- Turns a pump piston from a motor shaft, at up to 600 rpm; 0.5 N m if it stalls.
- All distances are from the motor's face. The shaft is 6.35 across and ends at 20.6. It has a flat 4.6 long, centred at 17.4.
- A spherical bearing, 9.525 across with a race 3 wide, must sit with its centre at 29.2, 9.8 off the axis, facing inwards.
- The piston's tail, 6.3 across, reaches back to 25.7 on the axis, and to 23.5 when it tilts by 10 degrees. A pin in it, 3.175 across, reaches 11.4 from its axis and slips into the bearing from inside.
- Room: a bore of 27 from 15.2 to 18.2, then 35 up to 35.8.
- A support 15.2 thick surrounds the rear. Fastenings are reached radially, just ahead of it, before the block with these bores goes on over the hub.
- One hub in two carries a thin disc behind it, on three #2-56 screws at 6.35 radius, whose front face is at 8.0.
- Pumped liquid may weep onto it.
- 600 a year.

The bearing's place along the shaft matters most, so the shaft's end sets it: the hub's bore has a floor 12.6 mm from the rear face, and the hub is pushed home on it. The bearing's centre is 21.2 mm from the same face.

It is turned from 6061 and anodised against the weeping liquid. The front is a cup, 25.4 outside, which passes the 27 mm bore with 0.8 mm to spare. Its 15.1 bore clears the tilting tail and leaves a wall of 5.15 mm for the bearing. It also lets the tail in 4.2 mm off the axis, with 0.2 mm to spare, so that the pin can pass the bearing's face and then slip in. The race is pressed in from outside, with 0.03 mm of interference, against a lip bored 7.9.

Behind the cup is a 19 mm boss with a #8-32 set screw, 9.4 mm from the rear. Its hole just clears the support, so a straight key reaches it while the block is off. A 3 mm hole joins the shaft's bore to the cup and lets air out as the hub goes on.

The model, in OpenSCAD:

```openscad
// Hub. Z = 0 is its rear face, 8 mm from the motor's face; Z points away from the motor.

$fn = 96;
eps = 0.01;

LEAD = 0.3;  // chamfer of the outer edges and of the mouths of cup and shaft bore
POINT = 118;  // drill point
RUN_OUT = 2;  // pitches of drilled hole under a blind thread
// #2-56
NO2_D = 2.18;
NO2_PITCH = 0.454;
NO2_DRILL = 1.75;
// #8-32
NO8_D = 4.17;
SHAFT_D = 6.35;
SHAFT_L = 20.6;  // each hub is pushed home on the shaft's end
SHAFT_PLAY = 0.02;
PIVOT_Z = 29.2;
CRANK = 9.8;
HUB_Z = 8;
HUB_L = 27.5;
HUB_D = 25.4;
HUB_BORE = 15.1;
HUB_FLOOR = 14.7;
HUB_BOSS_D = 19;
HUB_BOSS_L = 13;
HUB_VENT_D = 3;
HUB_SEAT = SHAFT_L - HUB_Z;  // the floor of the shaft's bore puts the bearing's centre at PIVOT_Z from the motor's face
HUB_SCREW_Z = 9.4;  // ahead of the support, so that a straight key reaches it while the block is off
RACE_D = 9.525;
RACE_W = 3;
RACE_PRESS = 0.03;
RACE_LIP_D = 7.9;
VANE_SCREW_R = 6.35;
VANE_THREAD_L = 4.8;

module on_back(x, y, z = 0) {
    translate([x, y, z]) rotate([180, 0, 0]) children();
}

module on_bottom(x, y, z) {
    translate([x, y, z]) rotate([90, 0, 0]) children();
}

// A flat-bottomed hole, down from the origin.
module bore(d, depth) {
    translate([0, 0, -depth]) cylinder(d = d, h = depth + eps);
}

// A blind hole that ends in the drill's point.
module drilled(d, depth) {
    rotate_extrude()
        polygon([[0, -depth - d / 2 / tan(POINT / 2)], [d / 2, -depth], [d / 2, eps], [0, eps]]);
}

// A blind thread over its tap drill.
module tapped(d, pitch, drill, depth) {
    drilled(drill, depth + RUN_OUT * pitch);
    bore(d, depth);
}

// Revolves an outline of [diameter, z] points about Z.
module turned(points) {
    rotate_extrude() polygon([for (p = points) [p[0] / 2, p[1]]]);
}

shaft = SHAFT_D + SHAFT_PLAY;
ball = PIVOT_Z - HUB_Z;

difference() {
    turned([
        [shaft + 2 * LEAD, 0],
        [HUB_BOSS_D - 2 * LEAD, 0],
        [HUB_BOSS_D, LEAD],
        [HUB_BOSS_D, HUB_BOSS_L],
        [HUB_D - 2 * LEAD, HUB_BOSS_L],
        [HUB_D, HUB_BOSS_L + LEAD],
        [HUB_D, HUB_L - LEAD],
        [HUB_D - 2 * LEAD, HUB_L],
        [HUB_BORE + 2 * LEAD, HUB_L],
        [HUB_BORE, HUB_L - LEAD],
        [HUB_BORE, HUB_FLOOR],
        [HUB_VENT_D, HUB_FLOOR],
        [HUB_VENT_D, HUB_SEAT],
        [shaft, HUB_SEAT],
        [shaft, LEAD]
    ]);

    // seat of the spherical bearing
    on_bottom(0, -HUB_D / 2, ball) {
        bore(RACE_D - RACE_PRESS, HUB_D / 2 - CRANK + RACE_W / 2);
        bore(RACE_LIP_D, HUB_D / 2);
    }

    on_bottom(0, -HUB_BOSS_D / 2, HUB_SCREW_Z)
        bore(NO8_D, HUB_BOSS_D / 2);

    for (a = [0, 120, 240])
        on_back(VANE_SCREW_R * sin(a), VANE_SCREW_R * cos(a))
            tapped(NO2_D, NO2_PITCH, NO2_DRILL, VANE_THREAD_L);
}
```
